- Bottom deck of a 1 kg robot's chest: it ties the waist servo, two shoulder servos and the front and back plates together.
- Datum: waist axis, with z = 0 at the waist servo's lower face; x forward.
- Waist servo: case 36 × 24 mm, corners cut by 3.5, reaching from x 12 to -24. Tail pilots at y ±5.5, z 2.5. It twists the chest with up to 0.61 N m. Its 17 mm horn turns below it, on the pelvis's top at z -2.5.
- Shoulder servos: their lower sides rise outward at 20° and pass through y ±22.9, z 2.6. Each has 1.6 mm pilots there, square to that side, at x 3 and -16.
- Front plate at x 17, back plate at x -27; their screws lie at y ±16, z 0.5.
- All screws are 2 mm tapping screws.
- Dry indoor use. Quantity: 6,000 a year.

Three servos at different angles meet on one deck, so this is an ABS injection moulding. It is 44 × 58 mm and 2 mm thick, which leaves 0.5 mm above the pelvis.

A rim 1.6 mm thick and 2.8 mm high follows the waist servo's outline. It takes the 0.61 N m. Without it, the servo would pry against one edge of the wall behind its tail, and pull with about 44 N on the tail screw 14 mm from that edge. The two tail screws go through this wall, which is 2 mm thick. The horn turns in an 18.5 mm hole.

Four posts rise to the shoulder servos and are cut at 20° to lie flat against them. Their screws enter at that slant from below. To keep the mould simple, the holes are upright slots, 2.2 × 3.1 mm, and wells for the heads open downward. Both then draw with the mould.

Bosses 4.8 mm deep at the front and back edges hold the plates' screws. Slides form their pilots.

The part in build123d (millimetres):

```python
"""Chest floor. Here the waist servo's lower face lies at z = 35.5, not at 0."""

import math
from functools import cache
from build123d import *

WAIST_Z = 33
SHOULDER_Y, SHOULDER_Z = 62.5, 65.3  # shoulder roll axis
SHOULDER_RISE = 20  # the shoulder pitch axis points outward and up by this angle
WALL = 2
DRAFT = 0.6
STEEP = 1
PILOT, CLEAR, WELL = 1.6, 2.2, 4.4  # for 2 mm tapping screws: pilot, clearance hole, room for the head
PILOT_DEEP = 5.2
NOSE = 12
TAIL = 24
FLANK = 12
CORNER = 3.5
MOUNT_X = (-3, 16)
MOUNT_Z = 10
TAIL_PILOT_Y = 5.5
HORN_D = 17
HORN_TOP = 15
FORK_BASE = 3  # of the fork between a shoulder servo's horn and the arm
SHOULDER_REACH = 18.5
CHEST_FRONT, CHEST_BACK, CHEST_LOW, CHEST_TOP = 17, -27, WAIST_Z + 0.5, 74.5
CHEST_OUTLINE = [(33.5, CHEST_TOP), (36.7, 61.5), (29, 48.5), (29, CHEST_LOW)]
LOW_SCREWS = [(y, 36) for y in (-16, 16)]
AXES = {"X": Vector(1, 0, 0), "Y": Vector(0, 1, 0), "Z": Vector(0, 0, 1)}
PLANES = {"X": Plane.YZ, "Y": Plane.XZ, "Z": Plane.XY}
FAR = 100


def slope(degrees):
    return math.tan(math.radians(degrees))


def flipped(points):
    return [(-u, v) for u, v in points]


def paired(shapes):
    return [*shapes, *map(flipped, shapes)]


def polygons(*outlines, inset=0):
    with BuildSketch(mode=Mode.PRIVATE) as sketch:
        for points in outlines:
            Polygon(*points, align=None)
        if inset:
            offset(amount=-inset, kind=Kind.INTERSECTION)
    return sketch.sketch


def circles(d, *spots):
    with BuildSketch(mode=Mode.PRIVATE) as sketch:
        with Locations(*(spots or [(0, 0)])):
            Circle(d / 2)
    return sketch.sketch


def rectangles(w, h, *spots, radius=0):
    with BuildSketch(mode=Mode.PRIVATE) as sketch:
        with Locations(*(spots or [(0, 0)])):
            RectangleRounded(w, h, radius) if radius else Rectangle(w, h)
    return sketch.sketch


def between(u0, u1, v0, v1):
    return [(u0, v0), (u1, v0), (u1, v1), (u0, v1)]


def pad(sketch, axis, start, end, taper=0, mode=Mode.ADD, at=Location()):
    """Extrudes a sketch along an axis from start to end; with a taper, its walls lean in toward the end."""
    way = at.x_axis.direction if axis == "X" else at.y_axis.direction if axis == "Y" else at.z_axis.direction
    way *= math.copysign(1, end - start)
    faces = (at * Pos(AXES[axis] * start) * PLANES[axis].location * sketch).faces()
    with BuildPart(mode=Mode.PRIVATE) as feature:
        extrude(faces, amount=abs(end - start), dir=way)
    neutral = Plane(faces[0].center(), z_dir=way)
    walls = lambda solid: [f for f in solid.faces() if abs(f.normal_at().dot(way)) < 0.5]
    add([solid.draft(walls(solid), neutral, taper) if taper else solid for solid in feature.solids()], mode=mode)


def cut(sketch, axis, start, end, taper=0, at=Location()):
    pad(sketch, axis, start, end, taper, Mode.SUBTRACT, at)


def case_plan(inset=0):
    back, front, side, corner = TAIL - inset, inset - NOSE, FLANK - inset, CORNER - inset * (2 - math.sqrt(2))
    half = [(back, side - corner), (back - corner, side), (front + corner, side), (front, side - corner)]
    return polygons([*half, *((x, -y) for x, y in half[::-1])])


@cache
def shoulder_servo_frame(sign):
    """In the chest: the middle of a shoulder pitch servo, with y along the pitch axis."""
    return Pos(0, sign * SHOULDER_Y, SHOULDER_Z) * Rot(sign * SHOULDER_RISE, 0, 0) * Pos(0, -sign * (SHOULDER_REACH + FORK_BASE + HORN_TOP), 0)


def shoulder_point(along, up):
    """(y, z) in the chest, from the middle of the left shoulder pitch servo."""
    return tuple((shoulder_servo_frame(1) * Pos(0, along, up)).position)[1:]


def slanted_screw_slots(along, up):
    """Upright slots, drawn with the mould, through which the shoulder servos' screws pass at a slant."""
    y = shoulder_point(along, up + math.copysign(WALL / 2, up))[0]
    return rectangles(CLEAR, CLEAR + 0.9, *((-x, s * y) for x in MOUNT_X for s in (-1, 1)), radius=1)


def shoulder_floor_wells():
    """Room for the heads of the lower screws, seen from the front."""
    inner, outer = (shoulder_point(way * WELL / 2 - MOUNT_Z, -FLANK - WALL) for way in (-1, 1))
    return polygons(*paired([[inner, outer, (outer[0] + (outer[1] - WAIST_Z) * slope(SHOULDER_RISE), WAIST_Z), (inner[0] - 0.1, WAIST_Z)]]))


def plate_bosses(spots, z0, z1):
    """Bosses at the front and back edge of a chest deck, for the plates' screws."""
    for edge, way in ((CHEST_FRONT, -1), (CHEST_BACK, 1)):
        pad(polygons(*(between(edge, edge + way * 4.8, y - 2.2, y + 2.2) for y, _ in spots)), "Z", z0, z1)
        cut(circles(PILOT, *spots), "X", edge, edge + way * PILOT_DEEP)


WAIST_SCREWS = [(y, WAIST_Z + HORN_TOP - MOUNT_Z) for y in (-TAIL_PILOT_Y, TAIL_PILOT_Y)]


@cache
def make_chest_floor():
    """Cradles the waist servo, whose tail is screwed to it, and props both shoulder servos."""
    deck, half = CHEST_LOW + WALL, CHEST_OUTLINE[-1][0]
    y = shoulder_point(-MOUNT_Z, -FLANK)[0]
    waist = Rot(0, 0, 180)
    with BuildPart() as floor:
        pad(rectangles(WELL + 3.4, 9.4, *((-x, s * (y + 1.3)) for x in MOUNT_X for s in (-1, 1))), "Z", deck, deck + 5, STEEP)
        for s in (-1, 1):
            cut(rectangles(FAR, 40), "Z", -FLANK, 0, at=shoulder_servo_frame(s))
        pad(polygons(between(CHEST_BACK, CHEST_FRONT, -half, half)), "Z", CHEST_LOW, deck)
        pad(case_plan(-1.6) - case_plan(0), "Z", deck, deck + 2.8, at=waist)
        pad(rectangles(WALL, 2 * (FLANK - CORNER), (-TAIL - WALL / 2, 0)), "Z", deck, WAIST_SCREWS[0][1] + WELL / 2 + 0.5, DRAFT)
        cut(circles(CLEAR, *WAIST_SCREWS), "X", -TAIL, -TAIL - WALL)
        plate_bosses(LOW_SCREWS, deck, deck + 2.8)
        for x in MOUNT_X:
            cut(shoulder_floor_wells(), "X", -x - WELL / 2, -x + WELL / 2)
        cut(slanted_screw_slots(-MOUNT_Z, -FLANK) + circles(HORN_D + 1.5), "Z", WAIST_Z, FAR)
    return floor.part


result = make_chest_floor()
```
